Design the piece that takes 95 W from a processor lid and passes it to a cooler's aluminium base plate.

Datum is the centre of the plate's underside. The plate is 95 x 95 x 3 mm and nickel-plated. This piece is joined to it face to face, and the joint sets at about 140 °C. The lid, 32 x 32 mm, lies centred below, with grease on a patch 30 x 30 mm between. The face on the lid must be flat within 0.002 mm per mm in the finished cooler.

Retaining clips of 7 mm diameter sit under the plate at (±37.5, ±37.5) mm. They can shift 0.25 mm sideways and move down with their screws. Placing errors are up to 0.3 mm. There is 2.8 mm of height between plate and grease. The clamp presses with up to 222 N. Quantity: 50,000 a year.

Heat has to spread sideways within 2.8 mm of height, so conductivity decides the material: copper, at about 390 W/mK against 220 for aluminium.

The block is 60 mm square and 2.8 mm thick, and reaches 15 mm past the grease patch on every side. Its corners clear the clips by more than 8 mm. At 70 mm that gap would shrink to 1.3 mm, and the mass would rise from 90 to 122 g.

It is blanked from strip and deburred, with 3 mm corner radii. Copper shrinks less than the aluminium plate, so the joined pair bows on cooling: about 1.5 × 6e-6 × 120 K/5.8 mm = 1.9e-4 per mm, or 0.17 mm at the corners. That uses up the whole flatness limit. The blank therefore carries 0.2 mm of stock, and the contact face is skimmed after joining; 2.8 mm is the finished size. The copper stays bare, since solder wets it.

The part in CadQuery (millimetres):

```python
"""Spreader. The origin is the centre of the contact face; the plate's underside, the brief's datum, lies at z = 2.8."""

import cadquery as cq

SPREADER_W, SPREADER_T, SPREADER_R = 60, 2.8, 3       # copper contact block, as skimmed, with its solder

result = (
    cq.Workplane("XY")
    .rect(SPREADER_W, SPREADER_W)
    .extrude(SPREADER_T)
    .edges("|Z")
    .fillet(SPREADER_R)
)
```
